Housing for the driven pulley at one end of a belt slide, 500 a year.
- Datum: pulley axis, crosswise, 37.5 above the foot; pulley mid-plane on the body's centreline. Body outline 80 wide, 75 high.
- Pulley: 55 over flanges, 34 over hubs; belt runs out lengthwise.
- Reducer, from the motor side: 55.98 spigot, 60 x 60 x 4 flange to lie flush, M3 screws at ±26 lengthwise, ±17 in height.
- Far bearing: 37 outside, ending 24 from mid-plane.
- Servo: four M5 on a 70 circle.
- Joint plate, inner end: M5 threads at ±25, 6 and 69 up; 4 mm dowels at ±22, 17 up.
- End cover: M5 at ±35, 12.75 and 62.25 up.
- Carriage parts up to 32 wide enter at the top, at most 17.5 mm deep from the inner end; a driver must reach them from the outer end, 67.7 up.
- Strip clamp: two M3 on top, at ±10.5, 3.5 from the outer end. Earth lead: M4, far side.
- Loads: 1,325 N belt pull; 10.8 N m from servo and reducer together.

Belt room, long screw holes and outline run lengthwise, so I saw the block from a 6063-T6 extrusion and machine the rest. Its pocket is 35 x 64 mm: 0.5 mm beside each hub, and high enough for a straight driver to pass between pulley flange and roof.

Both bearing positions must line up under 1,325 N. The 56 mm mouth and the 37 mm deep seat are therefore bored from the motor side in one set-up. The seat is 0.4 mm deeper than the bearing needs, to take up tolerances, and at least 11.5 mm of wall remains behind its relief.

At 80 mm long, the block keeps 9.8 mm of metal on each side of the reducer's square recess. Four long screws run through at the corners with sunk heads. One dowel hole is round and the other a slot, so the dowels' spacing may stray. A 22 mm notch in the roof clears the entering carriage parts.

The model, in build123d:

```python
"""Drive block. The origin lies at the foot, 37.5 straight below the middle of the pulley; x runs toward the inner end, z up, and the motor is on the -y side."""

import math
from build123d import *

WIDTH = 80
HEIGHT = 75
CROWN = 46  # level width of the top, under the strip
SHOULDER_DROP = 2.5
SHOULDER_R = 3
FOOT_R = 2
COVER_T = 5
DRIVE_L = 80
AXIS_Z = HEIGHT / 2
PITCH = {3: 0.5, 4: 0.7, 5: 0.8, 6: 1.0}
CLEAR = {3: 3.4, 4: 4.5, 5: 5.5}
CBORE_D = 9.5  # for ISO 4762 M5
LEAD_IN = 0.5
BOLT_SQUARE = 49.5  # servo flange, four holes on a 70 mm circle
LOW_Z = AXIS_Z - BOLT_SQUARE / 2
HIGH_Z = AXIS_Z + BOLT_SQUARE / 2
DUCT_Z = 47.5  # the middle groove, in line with the profile's
GROOVE_W = 3.3
GROOVE_DEPTH = 2.5
OPENING = 34  # under the strip
PORT_D = 4.2  # extruded screw ports, tapped M5
PORT_SLIT = 2.4
PORT_Z = (17, 47)
DIE_R = 0.4  # corners of the extrusion dies
DOWEL_EASY = 4.02  # reamed for a slip fit
DOWEL_SLOT = 4.6  # the second dowel only clocks, so their spacing may stray
DOWEL_DRILL = 3.8
REAM_SHORT = 0.6
DOWEL_DEPTH = 8
DOWELS = [(side * 22, PORT_Z[0]) for side in (-1, 1)]
PULLEY_L = 34  # over the hubs
BEARING = (25, 37, 7)  # 6805
SHAFT_D, SEAT_D, BEARING_W = BEARING
SEAT_Y = PULLEY_L / 2 + BEARING_W
SHOULDER_D = 34  # touches the outer ring only
SHOULDER_RELIEF = 2
END_FLOAT = 0.4  # behind the deep bearing, for the tolerances of pulley, bearings and bore
MOUTH_D = 56  # H7, passes the pulley's flanges
UNIT_FLANGE = (60, 4, 4)  # of the reducer, sunk flush in the block: square, thick, corner
UNIT_PLAY = 0.2
UNIT_Y = WIDTH / 2 - UNIT_FLANGE[1]
UNIT_SCREWS = [(a * 26, b * 17) for a in (-1, 1) for b in (-1, 1)]  # M3
UNIT_THREAD = 7.5
POCKET = (35, 64, 4)  # room of the pulley: wide, high, corner
POCKET_Z = 38.5  # a straight driver passes between belt and roof to the tension screws
TIE_HOLES = [(a * 25, AXIS_Z + b * 31.5) for a in (-1, 1) for b in (-1, 1)]  # long screws
TIE_D = 5.6
TIE_SINK = 8
CORNER_Y = 35
CORNERS = [(side * CORNER_Y, z) for side in (-1, 1) for z in (LOW_Z, HIGH_Z)]
CORNER_THREAD = 10.5
RELIEF = 22  # length of the notch in the roof that passes saddle and tension screws while the buffers give
MOTOR_HOLE_CLEAR = 8  # plain length through the grooves
EARTH = (-30, 25)  # M4 on the drive block's far side, left bare for the earth lead's lug
EARTH_THREAD = 9
CORNER_R = 3.5  # left by the end mill in windows and pockets
CLAMP_SCREW_X = 8.5  # clear of the seam between cover and block
CLAMP_SCREW_Y = 10.5
BOLTS = [(a * BOLT_SQUARE / 2, b * BOLT_SQUARE / 2) for a in (-1, 1) for b in (-1, 1)]
DOWN = (Align.CENTER, Align.CENTER, Align.MAX)
X = Vector(1, 0, 0)
Y = Vector(0, 1, 0)


def facing(way, *points):
    """Places whose z points that way."""
    return [Plane(origin=point, z_dir=way).location for point in points]


def drilled(d, depth):
    Cylinder(d / 2, depth, align=DOWN, mode=Mode.SUBTRACT)


def tapped(d, depth):
    """A blind thread, with its core drilled three pitches deeper."""
    drilled(d, depth)
    drilled(d - PITCH[d], depth + 3 * PITCH[d])


def reamed(d, depth):
    """A blind pin hole, drilled a little deeper than the reamer goes."""
    drilled(d, depth)
    drilled(DOWEL_DRILL, depth + REAM_SHORT)


def countersunk(d, mouth):
    Cone(d / 2, mouth / 2, (mouth - d) / 2, align=DOWN, mode=Mode.SUBTRACT)


def bored(d, depth):
    """A seat with its lead-in."""
    drilled(d, depth)
    countersunk(d, d + 2 * LEAD_IN)


def outline(points):
    with BuildSketch() as shape:
        with BuildLine():
            Polyline(*points, close=True)
        make_face()
    return shape.sketch


def sharp_corners(sketch):
    """The vertices at which two edges meet at an angle."""
    corners, tips = [], [(tuple(edge.position_at(end)), edge.tangent_at(end)) for edge in sketch.edges() for end in (0, 1)]
    for vertex in sketch.vertices():
        ways = [way for point, way in tips if math.dist(point, tuple(vertex)) < 1e-5]
        if abs(ways[0].dot(ways[1])) < 0.95:
            corners.append(vertex)
    return corners


def body_outline():
    """The outside that profile, blocks, joint plates and covers share, as (y, z)."""
    half = [(WIDTH / 2, 0), (WIDTH / 2, HEIGHT - SHOULDER_DROP), (CROWN / 2, HEIGHT)]
    sharp = outline(half + [(-y, z) for y, z in half[::-1]])
    with BuildSketch() as shape:
        add(sharp)
        fillet(shape.vertices().group_by(Axis.Y)[1], SHOULDER_R)
        fillet(shape.vertices().group_by(Axis.Y)[0], FOOT_R)
    return shape.sketch


def grooved_outline():
    """The body's outline with its three grooves a side."""
    body = body_outline()
    with BuildSketch() as shape:
        add(body)
        with Locations(*[(side * WIDTH / 2, z) for side in (-1, 1) for z in (LOW_Z, DUCT_Z, HIGH_Z)]):
            SlotOverall(2 * GROOVE_DEPTH, GROOVE_W, mode=Mode.SUBTRACT)
    return shape.sketch


def block_section():
    """The section of the extrusion, as (y, z). Its upper and lower grooves lead into screw ports."""
    grooved = grooved_outline()
    with BuildSketch() as section:
        add(grooved)
        with Locations((0, POCKET_Z)):
            RectangleRounded(*POCKET, mode=Mode.SUBTRACT)
        with Locations(*TIE_HOLES):
            Circle(TIE_D / 2, mode=Mode.SUBTRACT)
        with Locations(*CORNERS):
            Circle(PORT_D / 2, mode=Mode.SUBTRACT)
        with Locations(*[(math.copysign(WIDTH / 2, y), z) for y, z in CORNERS]):
            Rectangle(WIDTH - 2 * CORNER_Y, PORT_SLIT, mode=Mode.SUBTRACT)
        fillet(sharp_corners(section), DIE_R)
    return section.sketch


def dowel_slot():
    with BuildSketch(Plane.YZ) as slot:
        with Locations(DOWELS[1]):
            SlotOverall(DOWEL_SLOT, DOWEL_EASY)
    return slot.sketch


def end_block(length):
    """The block without its servo holes and earth thread. The profile lies toward +x, and the pulley goes in with its reducer from -y."""
    section = Plane.YZ * block_section()
    inner, outer = length / 2, -length / 2
    slot = Pos(inner, 0, 0) * dowel_slot()
    with BuildPart() as block:
        extrude(section, amount=length / 2, both=True)
        with Locations(*facing(-X, *[(outer, y, z) for y, z in TIE_HOLES])):
            drilled(CBORE_D, TIE_SINK)
        with Locations(*facing(-X, *[(outer, y, z) for y, z in CORNERS])):
            drilled(5, CORNER_THREAD)
        with Locations(*facing(X, (inner, *DOWELS[0]))):
            reamed(DOWEL_EASY, DOWEL_DEPTH)
        extrude(slot, amount=-DOWEL_DEPTH, mode=Mode.SUBTRACT)
        with Locations((inner - RELIEF / 2, 0, HEIGHT)):
            Box(RELIEF, OPENING, HEIGHT - AXIS_Z, align=DOWN, mode=Mode.SUBTRACT)
        with Locations(*[(outer + CLAMP_SCREW_X - COVER_T, side * CLAMP_SCREW_Y, HEIGHT) for side in (-1, 1)]):
            drilled(3, HEIGHT - AXIS_Z)
        with BuildSketch(Plane.XZ.offset(UNIT_Y)):
            with Locations((0, AXIS_Z)):
                RectangleRounded(UNIT_FLANGE[0] + 2 * UNIT_PLAY, UNIT_FLANGE[0] + 2 * UNIT_PLAY, CORNER_R)
        extrude(amount=UNIT_FLANGE[1], mode=Mode.SUBTRACT)
        with Locations(*facing(-Y, (0, -UNIT_Y, AXIS_Z))):  # the mouth and the deep seat of the 6805 lie in one line, both H7
            bored(MOUTH_D, UNIT_Y)
        with Locations(*facing(-Y, (0, POCKET[0] / 2, AXIS_Z))):
            bored(SEAT_D, SEAT_Y + END_FLOAT - POCKET[0] / 2)
            drilled(SHOULDER_D, SEAT_Y + SHOULDER_RELIEF - POCKET[0] / 2)
        with Locations(*facing(-Y, *[(x, -UNIT_Y, AXIS_Z + z) for x, z in UNIT_SCREWS])):
            tapped(3, UNIT_THREAD)
    return block.part


shared = end_block(DRIVE_L)
with BuildPart() as block:
    add(shared)
    with Locations(*facing(-Y, *[(x, -WIDTH / 2, AXIS_Z + z) for x, z in BOLTS])):  # for a 60 mm servo: four M5 on 70
        drilled(CLEAR[5], MOTOR_HOLE_CLEAR)
        drilled(5, WIDTH / 2)
    with Locations(*facing(Y, (EARTH[0], WIDTH / 2, EARTH[1]))):
        tapped(4, EARTH_THREAD)

result = block.part
```
